The frame of a 50 mm loudspeaker driver, open at the back. Depths run rearward from its front face.

- Fits a 50.4 mm bore from the front, against a lip 5.2 mm deep with a 46.6 mm opening. The corner between bore and lip has a 1.5 mm radius. Leave 1.0 mm for a seal at bore and lip. A wire ring, 48 to 50.4 mm across, holds the front face.
- Surround: 47.2 mm across, glued 0.8 mm deep.
- Spider: 40.1 mm across, glued 13.6 mm deep.
- Steel pot: 27.4 mm across, 15.8 to 27.7 mm deep, shedding about 4 W.
- Tag board: 1 mm thick, radius 17.5 to 24 mm, 66° wide, front face 16.8 mm deep, with a 2.1 mm hole at radius 20.1 mm.
- Terminal strip: base 33.3 mm deep, one central M2.5 screw, a 1.4 mm space between its poles. A screwdriver pushes forward with 50 N.
- Air must leave freely behind the cone.
- 30,000 a year.

Heat, accurate seats and 30,000 a year point to one die casting in A380 aluminium.

A front ring and a rear cup are joined by four struts 9.2 mm wide. The windows between them, about 9 mm high, let the air out, and the two die halves shut in them, so no slides are needed. The cup's wall is about 1.6 mm thick, and twelve ribs add surface for the pot's heat.

The ring is 48.4 mm across, which leaves the seal its 1.0 mm. In front, a 49.9 mm flange centres the driver in the bore and bears on the wire ring.

A central boss behind the pot gives the M2.5 thread depth. The casting sprue enters there too, and the screw hole's countersink cuts its stub away. Two keys, 1.15 mm wide, stand between the terminal poles and take the screwdriver's torque. A cast peg is staked over the tag board, so the board needs no screw. A380 stretches only about 3%, so the staked head may crack at its edge; the board is therefore glued to its seat as well.

CAD program (FreeCAD, mm):

```python
"""Chassis. z runs rearward, and the front face is at z = 6.2."""

import math

import FreeCAD as App
import Part
from FreeCAD import Vector

SHEET = 0.91
BEZEL_R = 40
COLLAR_R, COLLAR_Z = 26.1, 12.3
BORE_R = COLLAR_R - SHEET
DRAW_R = 2  # bend between bore and lip, at the middle of their sheet metal
WALL_DRAFT, CAST_R, KNEE_R, END_R = 1.2, 0.6, 1.5, 1
SEAL_FIT = 1
RING_R, RING_IN_R = BORE_R - SEAL_FIT, 21.3
RING_Z0, RING_Z1 = 7, COLLAR_Z - SHEET - SEAL_FIT
FLANGE_R, FLANGE_Z0, FLANGE_Z1 = BORE_R - 0.25, 6.2, 7.8  # centres the surround, and bears on the retaining ring
RING_CORNER = DRAW_R - SHEET / 2 - SEAL_FIT
LEDGE_R, LEDGE_Z0, LEDGE_Z1 = 20.2, 19.8, 23
STEP_R, STEP_Z = 17.2, 25
CUP_R0, CUP_R1, BACK_Z = 15.8, 15.3, 38.5
RIB_R0, RIB_R1, RIB_Z, RIB_W = 17.3, 16.7, 26.3, 2.4
SPINE = [(RIB_R0, RIB_Z), (RIB_R1, BACK_Z), (CUP_R1 - 1, BACK_Z)]  # crest of ribs and struts, along the cup
RIB_ANGLES = [45 + 90 * quarter + side for quarter in range(4) for side in (-17, 0, 17)]
STRUT_W, STRUT_R, STRUT_KNEE = 9.2, 22.8, (21.8, 21.2)
SEAT_KNEE = (21.6, 24)  # the lower strut runs on, under the tag board
PEG_R, PEG_D, PEG_HEAD_D, PEG_HEAD_H = 20.1, 2, 3.2, 0.7  # staked over the tag board
SPRUE_D = 3.4  # drilled away with the screw hole's countersink
RECESS_R, RECESS_Z = 13, 37.9
PLINTH_W, PLINTH_L, PLINTH_Z = 14.5, 17, 39.5
KEY_W, KEY_L, KEY_H, KEY_Y = 1.15, 4.5, 2, 5.3  # between the block's poles, against the screwdriver's torque
LEDGE_IN_R, SHELF_Z, FLOOR_Z, SEAT_R, BOSS_R = 17.7, 21.4, 36, 11.8, 3.5
POT_R = 13.7
POT_Z0 = 22
POT_FLOOR = 3.4
POT_PLAY = 0.15
PLATE_T = 3.04
MAGNET_T = 6
MAGNET_SEAT = 0.5
MAGNET_Z = POT_Z0 + PLATE_T
POT_FLOOR_Z = MAGNET_Z + MAGNET_T - MAGNET_SEAT
POT_Z1 = POT_FLOOR_Z + POT_FLOOR
SURROUND_R = 23.6
BOARD_R0 = 17.5
BOARD_T = 1
BOARD_ARC = 66
SCREW_D = 2.5

O = Vector(0, 0, 0)
Z = Vector(0, 0, 1)


def profile(points, radii):
    """A closed outline through (r, z) corners; radii round all but the first and the last."""
    corners = [Vector(r, 0, z) for r, z in points]
    edges = []
    pen = corners[0]
    for before, tip, after, radius in zip(corners, corners[1:], corners[2:], radii):
        if radius == 0:
            edges.append(Part.makeLine(pen, tip))
            pen = tip
            continue
        back = (before - tip).normalize()
        ahead = (after - tip).normalize()
        half = back.getAngle(ahead) / 2
        start = tip + back * (radius / math.tan(half))
        middle = tip + (back + ahead).normalize() * (radius / math.sin(half) - radius)
        end = tip + ahead * (radius / math.tan(half))
        edges += [Part.makeLine(pen, start), Part.Arc(start, middle, end).toShape()]
        pen = end
    edges += [Part.makeLine(pen, corners[-1]), Part.makeLine(corners[-1], corners[0])]
    return Part.Face(Part.Wire(edges))


def revolved(points, radii, arc=360):
    """A solid of revolution through (r, z) corners, about +x; radii round all but the first and the last."""
    return profile(points, radii).rotated(O, Z, -arc / 2).revolve(O, Z, arc)


def chassis_room():
    """The hollow of the chassis: pot seat, spider ledge, and the cone's room as far as the ring."""
    floor = [(0, POT_Z1), (BOSS_R, POT_Z1), (BOSS_R + 0.3, FLOOR_Z), (SEAT_R - 0.3, FLOOR_Z), (SEAT_R, POT_Z1)]
    wall = [(POT_R + POT_PLAY, POT_Z1), (POT_R + POT_PLAY + 0.5, SHELF_Z), (LEDGE_IN_R - 0.3, SHELF_Z), (LEDGE_IN_R, LEDGE_Z0)]
    mouth = [(LEDGE_R, LEDGE_Z0), (RING_IN_R, RING_Z1), (RING_IN_R + 0.3, RING_Z0), (SURROUND_R + 0.15, RING_Z0), (SURROUND_R + 0.2, FLANGE_Z0), (0, FLANGE_Z0)]
    room = revolved(floor + wall + mouth, [CAST_R] * 8 + [0] * 5)
    return room.rotated(O, Z, 45)  # seam between two struts


def drafted(width, length, z0, z1, taper=WALL_DRAFT):
    """A slab along x that narrows from z0 to z1."""
    x, y0 = -length / 2, width / 2
    y1 = y0 - (z1 - z0) * math.tan(math.radians(taper))
    section = Part.makePolygon([Vector(x, -y0, z0), Vector(x, y0, z0), Vector(x, y1, z1), Vector(x, -y1, z1), Vector(x, -y0, z0)])
    return Part.Face(section).extrude(Vector(length, 0, 0))


def drafted_round(x, y, radius, start, arc, z0, z1, taper=WALL_DRAFT):
    """Part of a cone that narrows from z0 to z1, for the round corners and ends of slabs."""
    centre = Vector(x, y, z0)
    top_radius = radius - (z1 - z0) * math.tan(math.radians(taper))
    return Part.makeCone(radius, top_radius, z1 - z0, centre, Z, arc).rotated(centre, Z, start)


def chassis_rib():
    root_z = LEDGE_Z1 - 0.5
    side = profile([(LEDGE_R - 0.3, root_z), *SPINE, (POT_R, root_z)], [KNEE_R, END_R, 0])
    blank = side.translated(Vector(0, -RIB_W, 0)).extrude(Vector(0, 2 * RIB_W, 0))
    blank = blank.common(drafted(RIB_W, 2 * BEZEL_R, root_z, BACK_Z))
    crest = [edge for edge in blank.Edges if edge.CenterOfMass.x > CUP_R0 and edge.BoundBox.ZLength > 2]
    return blank.makeFillet(CAST_R, crest)


def chassis_strut(knee):
    side = [(STRUT_R, RING_Z1), knee, *SPINE, (POT_R, RING_Z1)]
    return revolved(side, [KNEE_R, KNEE_R, END_R, 0], 90).common(drafted(STRUT_W, 2 * BEZEL_R, RING_Z1, BACK_Z))


def sector(r0, r1, arc, z0, z1):
    """Part of a ring, about -y, that widens from z0 to z1."""
    half = math.radians(arc / 2)
    draft = (z1 - z0) * math.tan(math.radians(WALL_DRAFT))
    ring = revolved([(r0, z0), (r1, z0), (r1 + draft, z1), (r0 - draft, z1)], [0, 0])
    x, y = BEZEL_R * math.sin(half), -BEZEL_R * math.cos(half)
    wedge = Part.Face(Part.makePolygon([Vector(0, 0, z0), Vector(-x, y, z0), Vector(x, y, z0), Vector(0, 0, z0)]))
    # leans towards +y, which drafts both of its sides
    return ring.common(wedge.extrude(Vector(0, draft / math.sin(half), z1 - z0)))


tapped = True
staked = True

cup = revolved([(0, LEDGE_Z0), (LEDGE_R, LEDGE_Z0), (LEDGE_R - 0.15, LEDGE_Z1), (STEP_R + 0.2, LEDGE_Z1), (STEP_R, STEP_Z), (CUP_R0, STEP_Z),
                (CUP_R1, BACK_Z), (RECESS_R, BACK_Z), (RECESS_R - 0.5, RECESS_Z), (0, RECESS_Z)], [0, 0.4, 0.5, 0.5, 0.5, 0, 0.5, 0.5])
ring = revolved([(0, FLANGE_Z0), (FLANGE_R, FLANGE_Z0), (FLANGE_R - 0.05, FLANGE_Z1), (RING_R + 0.05, FLANGE_Z1), (RING_R, RING_Z1), (0, RING_Z1)], [0, 0, 0, RING_CORNER])
rib = chassis_rib()

parts = [ring]
for angle in range(0, 360, 90):
    strut = chassis_strut(SEAT_KNEE if angle == 270 else STRUT_KNEE)
    parts.append(strut.rotated(O, Z, angle))
for angle in RIB_ANGLES:
    parts.append(rib.rotated(O, Z, angle))
chassis = cup.multiFuse(parts).removeSplitter()
chassis = chassis.cut(chassis_room())

# plinth of the terminal block
corner_r, plinth_draft = 0.8, 5
x, y = PLINTH_W / 2 - corner_r, PLINTH_L / 2 - corner_r
plinth = drafted(PLINTH_L, 2 * x, RECESS_Z, PLINTH_Z, plinth_draft).multiFuse(
    [drafted(PLINTH_W, 2 * y, RECESS_Z, PLINTH_Z, plinth_draft).rotated(O, Z, 90)]
    + [
        drafted_round(cx, cy, corner_r, start, 90, RECESS_Z, PLINTH_Z, plinth_draft)
        for cx, cy, start in ((x, y, 0), (-x, y, 90), (-x, -y, 180), (x, -y, 270))
    ]
).removeSplitter()

key_z = PLINTH_Z + KEY_H
straight = KEY_L - KEY_W
key = drafted(KEY_W, straight, PLINTH_Z, key_z).rotated(O, Z, 90).multiFuse([
    drafted_round(0, straight / 2, KEY_W / 2, 0, 180, PLINTH_Z, key_z),
    drafted_round(0, -straight / 2, KEY_W / 2, 180, 180, PLINTH_Z, key_z),
]).removeSplitter()
keys = [key.translated(Vector(0, side * KEY_Y, 0)) for side in (-1, 1)]
chassis = chassis.fuse(plinth).multiFuse(keys)

# flat seat of the tag board
seat = sector(BOARD_R0 - 0.03, RING_R, BOARD_ARC + 2, LEDGE_Z1, RIB_Z + KNEE_R)
chassis = chassis.cut(seat).removeSplitter()

peg_h = BOARD_T + (0 if staked else PEG_HEAD_H * (PEG_HEAD_D / PEG_D)**2)
peg = Part.makeCylinder(PEG_D / 2, peg_h, Vector(0, -PEG_R, LEDGE_Z1))
chassis = chassis.fuse(peg)
if staked:
    head = Part.makeCylinder(PEG_HEAD_D / 2, PEG_HEAD_H, Vector(0, -PEG_R, LEDGE_Z1 + BOARD_T))
    chassis = chassis.fuse(head)
if tapped:
    sink_r = (SPRUE_D + 0.2) / 2
    hole = Part.makeCylinder(SCREW_D / 2, PLINTH_Z - FLANGE_Z0, Vector(0, 0, FLANGE_Z0))
    countersink = Part.makeCone(0, sink_r, sink_r, Vector(0, 0, PLINTH_Z - sink_r))
    chassis = chassis.cut(hole).cut(countersink)

result = chassis.removeSplitter()
Part.show(result)
```
